Body of a 2U rack cable manager. Datum: middle of the panel's lower edge, front face; x sideways, y forward, z up (mm).
- Rack: panel 482.6 x 88.1; M6 slots at x ±232.55, z 5.95, 21.8, 37.7, 50.4, 66.3, 82.15. Earths through the posts.
- Finger comb: seat at z 76, y 3.5 to 26; 3 mm pegs at x ±22.2, 2.9 mm screws from below at x ±60 and ±156, all y 18.
- Two cord frames at x ±99: collars 173 wide, opening up to z 53. Their sills lap the floor (top z 4) and hook 1.5 below it, up to y 3.7. Screws at ±70 from each centre, z 63.5.
- Two pivot blocks: seat underside z 18.5; screws at x ±140.6 and ±170.6, y 148.5. Clips turn about y 148.5, z 6; their outer corners reach 13.1.
- 5 kg of cords, spread; ends open; 16 mm straps.
- At most 1.7 kg; 4,000 a year.

The ends must stay open, so the tray is a cantilever and the fold at its rear carries everything. I make it in one blank of S355, turret-punched, folded four times and powder coated, with the ear backs masked for earthing.

Sheet of 2 mm gives about 1.5 kg; 2.5 mm would give 1.9 kg and break the limit. The frame windows are 174 mm wide and cut down through the fold, which leaves posts of 24 mm in the middle and 35.5 mm at each side. The cords' 49 N, 65 mm out, put a mean 50 MPa on them.

Reliefs 3 mm wide run 1.5 mm past the bend lines at the ears. The front steps up behind the clips: its lip stands 16 mm behind their axis, clear of their corners' 13.1 mm reach, and ends in the ledge for the blocks.

Strap slots of 32 x 10 mm lie under the comb's screws and let the driver through. T-shaped tongues take more straps. The comb's screw holes are slots, since plastic and steel grow differently.

The part in CadQuery (millimetres):

```python
"""Chassis. The origin is the brief's datum, but y runs to the rear: what the brief places forward has a negative y here."""

import cadquery as cq

U = 44.45
PANEL_W, PANEL_H = 482.6, 88.1
SLOT_SPAN = 465.1
SLOT_L, SLOT_W = 10, 7  # for M6 rack screws
SLOT_Z = [PANEL_H / 2 + unit * U + z for unit in (-1, 0) for z in (6.35, 22.225, 38.1)]
CORNER_R = 5
SHEET = 2
BEND_R = 3
PLAY = 0.5  # a side, between a coated punched edge and a moulding
BEND_OUT = BEND_R + SHEET
RELIEF_W, RELIEF_PAST, PUNCH_R = 3, 1.5, 1
TRAY_W, TRAY_Z, BACK_H = 443, 2, 83
FOLD_Z = TRAY_Z + BEND_OUT
STRAP_X, STRAP_Y, STRAP_L, STRAP_W = (-151, -48, 48, 151), -18, 32, 10
TIE_X, TIE_Y, TIE_L, TIE_W = (-178, -58, 58, 178), -46, 37, 26
TIE_STEM, TIE_HEAD, TIE_GAP = 9, 9, 2.5  # a T-shaped tongue stands in each tie opening
PIVOT_Y = -148.5
PIVOT_INSET = 5.5
SAG_ROOM = 0.5  # the clips' axis and the comb's seat stand this much high, and settle with the tray in the rack
PIN_Z, BAR_Z = PIVOT_INSET + SAG_ROOM, PANEL_H - PIVOT_INSET + SAG_ROOM
FINGERS, FINGER_PITCH = 9, U
FINGER_X = [(i - FINGERS // 2) * FINGER_PITCH for i in range(FINGERS)]
FINGER_RISE = 3.4
ROOT_H = 10.5
ROOT_FRONT = -26
ROOT_DROP = ROOT_H - FINGER_RISE
FLANGE_W, FLANGE_Z = 386, BAR_Z - ROOT_DROP  # the chassis's top flange carries the comb
PEGS = [(side * FINGER_PITCH / 2, STRAP_Y) for side in (-1, 1)]
CLEAR_D, CLEAR_L = 3.4, 5  # the long comb takes slots
COMB_SCREWS = [(x, STRAP_Y) for x in (-156, -60, 60, 156)]
FRAME_SCREWS = [(x, 63.5) for x in (-70, 70)]
FRAME_X = (-99, 99)
OPENING_W, OPENING_TOP = 170, 53
COLLAR_T = 1.5
HOOK_H = 1.5
WINDOW_W, WINDOW_Y = OPENING_W + 2 * (COLLAR_T + PLAY), -BEND_R - PUNCH_R
WINDOW_TOP = OPENING_TOP + HOOK_H + 2 * PLAY  # room to lift the hook over the floor
BRUSH_SCREWS = [(x + dx, z) for x in FRAME_X for dx, z in FRAME_SCREWS]
CLIP_X = (FINGER_X[0] + FINGER_PITCH / 2, FINGER_X[-1] - FINGER_PITCH / 2)
CLIP_W = 22
LIP_GAP, LEDGE_RISE, LEDGE_REACH = 16, 12.5, 7
LIP_Y, LEDGE_Y, LEDGE_Z = PIVOT_Y + LIP_GAP, PIVOT_Y - LEDGE_REACH, PIN_Z + LEDGE_RISE
POST_D = 7
POST_PITCH = CLIP_W + 2 * PLAY + POST_D
BLOCK_SCREWS = [(x + side * POST_PITCH / 2, PIVOT_Y) for x in CLIP_X for side in (-1, 1)]


def tie_opening(depth):
    """The opening round one T-shaped tie tongue, whose root lies toward +x."""
    head_x = TIE_HEAD - TIE_L / 2
    half = [
        (-TIE_L / 2, TIE_W / 2),
        (TIE_L / 2, TIE_W / 2),
        (TIE_L / 2, TIE_STEM / 2),
        (head_x + TIE_HEAD, TIE_STEM / 2),
        (head_x + TIE_HEAD, TIE_W / 2 - TIE_GAP),
        (head_x, TIE_W / 2 - TIE_GAP),
    ]
    outline = half + [(x, -y) for x, y in reversed(half)]
    return cq.Workplane("XY").polyline(outline).close().extrude(depth).edges("|Z").fillet(PUNCH_R)


mid = SHEET / 2

# Back plate with its ears, bend reliefs, rack slots and holes for the cord frames' screws
chassis = (
    cq.Workplane("XZ", origin=(0, 0, PANEL_H / 2))
    .rect(PANEL_W, PANEL_H)
    .extrude(-SHEET)
    .edges("|Y")
    .fillet(CORNER_R)
)
for width, z, side in ((TRAY_W, FOLD_Z, -1), (FLANGE_W, FLANGE_Z - BEND_OUT, 1), (TRAY_W, BACK_H, 1)):
    notch = cq.Workplane("XZ", origin=(0, 0, z + side * U / 2)).rect(width + RELIEF_W, U).extrude(-SHEET)
    reliefs = (
        cq.Workplane("XZ", origin=(0, 0, z + side * U / 2))
        .pushPoints([(-(width + RELIEF_W) / 2, 0), ((width + RELIEF_W) / 2, 0)])
        .slot2D(U + 2 * RELIEF_PAST, RELIEF_W, 90)
        .extrude(-SHEET)
    )
    chassis = chassis.cut(notch).cut(reliefs)
chassis = chassis.cut(
    cq.Workplane("XZ")
    .pushPoints([(side * SLOT_SPAN / 2, z) for side in (-1, 1) for z in SLOT_Z])
    .slot2D(SLOT_L, SLOT_W)
    .extrude(-SHEET)
).cut(
    cq.Workplane("XZ").pushPoints(BRUSH_SCREWS).circle(CLEAR_D / 2).extrude(-SHEET)
)

# Top flange
flange = (
    cq.Workplane("YZ")
    .moveTo(SHEET, FLANGE_Z - BEND_OUT - mid)
    .lineTo(SHEET, FLANGE_Z - BEND_OUT)
    .tangentArcPoint((-BEND_OUT, BEND_OUT))
    .lineTo(ROOT_FRONT, FLANGE_Z)
    .lineTo(ROOT_FRONT, FLANGE_Z - SHEET)
    .lineTo(-BEND_R, FLANGE_Z - SHEET)
    .tangentArcPoint((BEND_R, -BEND_R))
    .lineTo(0, FLANGE_Z - BEND_OUT - mid)
    .close()
    .extrude(FLANGE_W / 2, both=True)
)

# Tray, lip and ledge
tray = (
    cq.Workplane("YZ")
    .moveTo(SHEET, FOLD_Z + mid)
    .lineTo(SHEET, FOLD_Z)
    .tangentArcPoint((-BEND_OUT, -BEND_OUT))
    .lineTo(LIP_Y + BEND_OUT, TRAY_Z)
    .tangentArcPoint((-BEND_OUT, BEND_OUT))
    .lineTo(LIP_Y, LEDGE_Z - BEND_R)
    .tangentArcPoint((-BEND_R, BEND_R))
    .lineTo(LEDGE_Y, LEDGE_Z)
    .lineTo(LEDGE_Y, LEDGE_Z + SHEET)
    .lineTo(LIP_Y - BEND_R, LEDGE_Z + SHEET)
    .tangentArcPoint((BEND_OUT, -BEND_OUT))
    .lineTo(LIP_Y + SHEET, FOLD_Z)
    .tangentArcPoint((BEND_R, -BEND_R))
    .lineTo(-BEND_R, TRAY_Z + SHEET)
    .tangentArcPoint((BEND_R, BEND_R))
    .lineTo(0, FOLD_Z + mid)
    .close()
    .extrude(TRAY_W / 2, both=True)
    .edges("|Z")
    .edges("<Y")
    .fillet(CORNER_R)
)
chassis = chassis.union(flange).union(tray)

# Windows, in the back plate and through the fold
chassis = chassis.cut(
    cq.Workplane("XZ")
    .pushPoints([(x, WINDOW_TOP / 2) for x in FRAME_X])
    .rect(WINDOW_W, WINDOW_TOP)
    .extrude(BEND_R, both=True)
    .edges("|Y")
    .fillet(PUNCH_R)
)

# The windows' lower edges, strap slots, tie tongues and holes for the pivot blocks
depth = LEDGE_Z + SHEET
chassis = chassis.cut(
    cq.Workplane("XY")
    .pushPoints([(x, WINDOW_Y + U / 2) for x in FRAME_X])
    .rect(WINDOW_W, U)
    .extrude(depth)
    .edges("|Z")
    .fillet(PUNCH_R)
)
chassis = chassis.cut(
    cq.Workplane("XY")
    .pushPoints([(x, STRAP_Y) for x in STRAP_X])
    .rect(STRAP_L, STRAP_W)
    .extrude(depth)
)
for x in TIE_X:
    opening = tie_opening(depth)
    if x < 0:
        opening = opening.rotate((0, 0, 0), (0, 0, 1), 180)
    chassis = chassis.cut(opening.translate((x, TIE_Y, 0)))
chassis = chassis.cut(
    cq.Workplane("XY").pushPoints(BLOCK_SCREWS).circle(CLEAR_D / 2).extrude(depth)
)

# The comb's pegs, and its screws, which are driven through the strap slots
chassis = chassis.cut(
    cq.Workplane("XY", origin=(0, 0, FLANGE_Z))
    .pushPoints(PEGS)
    .circle(CLEAR_D / 2)
    .extrude(-SHEET)
).cut(
    cq.Workplane("XY", origin=(0, 0, FLANGE_Z))
    .pushPoints(COMB_SCREWS)
    .slot2D(CLEAR_L, CLEAR_D)
    .extrude(-SHEET)
)

result = chassis
```
